A drone stands on two tubular legs, and this block holds the left one to a centre frame of two plates 38 mm apart. With x outward and y aft from the midpoint of the drone's four rotor axes and z up from the lower plate's top, M3 bolts pass both plates at (62, −100), (57, −46), (33, −111) and (33, −46), the lower plate has screw holes at (47, −113) and (45, −45) to hold the block before the frame closes, and a key must pass upward at (75, −86). The 18 mm leg rises through a 33 × 26.8 mm slot centred on (46.7, −64), leans inward by 30°, ends at (36, −64, 17.5) and has a 3.4 mm hole along y, 43 mm from that end; a hard landing pushes 90 N upward at its foot, 194 mm from the end, outdoors at −10 to 40 °C, and 20 blocks are needed a year.

The slanted leg and the upright bolts ask for a shape with no single direction of draft, so at 20 a year I sinter it in PA12, with the faces that meet the plates level.

The leg's socket starts below the lower plate and holds 51 mm of tube. The landing load bends the leg at its mouth by 90 × sin 30° × 143 mm = 6.4 N m, and that depth spreads the moment. The bore is 18.4 mm for easy entry. An 18 mm long slit lets the M3 cross bolt draw the mouth shut, and spot faces seat its head and nut.

Between the plates the block is a 2.5 mm wall round an open middle, which leaves the key its way. Bosses of 10 mm carry the four through bolts, so tightening doesn't bend the plates. Two 4 mm webs tie the socket to the walls. Two 2.3 mm pilot holes, 10 mm deep, take tapping screws from below.

The part in CadQuery (millimetres):

```python
"""Left leg block. Stands between the plates; its socket pinches the leg below the lower plate.
x and y are the brief's, but z = 0 lies 161 mm below the lower plate's top."""

import cadquery as cq

ARM_Z = 180  # arm axes where they are clamped
M3_HOLE = 3.4
LEAD_IN = 0.5
FRAME_GAP = 38
FLOOR_Z = ARM_Z - FRAME_GAP / 2  # top of the lower plate
BLOCK_OUTLINE = [(26, -118), (50, -118), (83, -90), (83, -77), (63, -40), (26, -40)]
BLOCK_WALL, BLOCK_BOSS = 2.5, 8
BLOCK_BOLTS, BLOCK_SCREWS, BLOCK_PILOT = [(62, -100), (57, -46)], [(47, -113), (45, -45)], 2.3
POST_X, POST_YS = 33, (-111, -46)  # these bolts also carry the autopilot
SKID_X = 133
SKID_Z = 10.5
LEG_Y, LEG_SPLAY, LEG_D, LEG_FROM, LEG_L = -64, 30, 18, 9, 185
SOCKET_D, SOCKET_BORE, SOCKET_FROM, LEG_BOLT_AT = 26, 18.4, 143, 151  # along the leg, from the skid

bolts = [*BLOCK_BOLTS, *[(POST_X, y) for y in POST_YS]]
leg = cq.Plane(cq.Location((SKID_X, LEG_Y, SKID_Z), (0, -LEG_SPLAY, 0)))
floor = cq.Workplane("XY", origin=(0, 0, FLOOR_Z))
socket = cq.Workplane(leg).workplane(offset=SOCKET_FROM)

inside = (
    floor.polyline(BLOCK_OUTLINE).close().offset2D(-BLOCK_WALL)
    .extrude(FRAME_GAP)
    .edges("|Z").fillet(4 - BLOCK_WALL)
)
block = (
    floor.polyline(BLOCK_OUTLINE).close()
    .extrude(FRAME_GAP)
    .edges("|Z").fillet(4)
    .cut(inside)
    .union(floor.pushPoints(bolts).circle(BLOCK_BOSS / 2 + 1).extrude(FRAME_GAP))
    .union(floor.pushPoints(BLOCK_SCREWS).circle(BLOCK_BOSS / 2).extrude(FRAME_GAP))
)
for d, length in ((-1, 54), (1, 43)):
    web = (
        floor.pushPoints([(BLOCK_OUTLINE[0][0] + 1, LEG_Y + d * (LEG_D / 2 + 1.5))])
        .rect(length, BLOCK_WALL + 1.5, centered=(False, True))
        .extrude(FRAME_GAP)
    )
    block = block.union(web)  # webs tie the socket to the walls
block = block.cut(floor.pushPoints(bolts).circle(M3_HOLE / 2).extrude(FRAME_GAP))
# two screws hold it on the lower plate until the frame is closed
block = block.cut(floor.pushPoints(BLOCK_SCREWS).circle(BLOCK_PILOT / 2).extrude(10))

block = block.union(socket.circle(SOCKET_D / 2).extrude(LEG_FROM + LEG_L + 3 - SOCKET_FROM))
beyond = (
    cq.Workplane("YZ", origin=(BLOCK_OUTLINE[0][0], LEG_Y, ARM_Z))
    .rect(200, 200)
    .extrude(-50)
)
lead_in = cq.Solid.makeCone(
    SOCKET_BORE / 2 + LEAD_IN, SOCKET_BORE / 2, LEAD_IN, socket.plane.origin, socket.plane.zDir
)
block = (
    block.cut(beyond)
    .cut(socket.circle(SOCKET_BORE / 2).extrude(LEG_FROM + LEG_L - SOCKET_FROM))
    .cut(cq.Workplane(obj=lead_in))
    .cut(socket.rect(2 * SOCKET_D, 1.2).extrude(18))  # the slit that the bolt draws shut
)

leg_bolt = cq.Workplane("XZ", origin=leg.toWorldCoords((0, 0, LEG_BOLT_AT)).toTuple())
block = block.cut(leg_bolt.circle(M3_HOLE / 2).extrude(SOCKET_D, both=True))
for s in (1, -1):
    spot = leg_bolt.workplane(offset=s * (SOCKET_D + 1) / 2).circle(4).extrude(1, both=True)
    block = block.cut(spot)  # spot faces

result = block
```
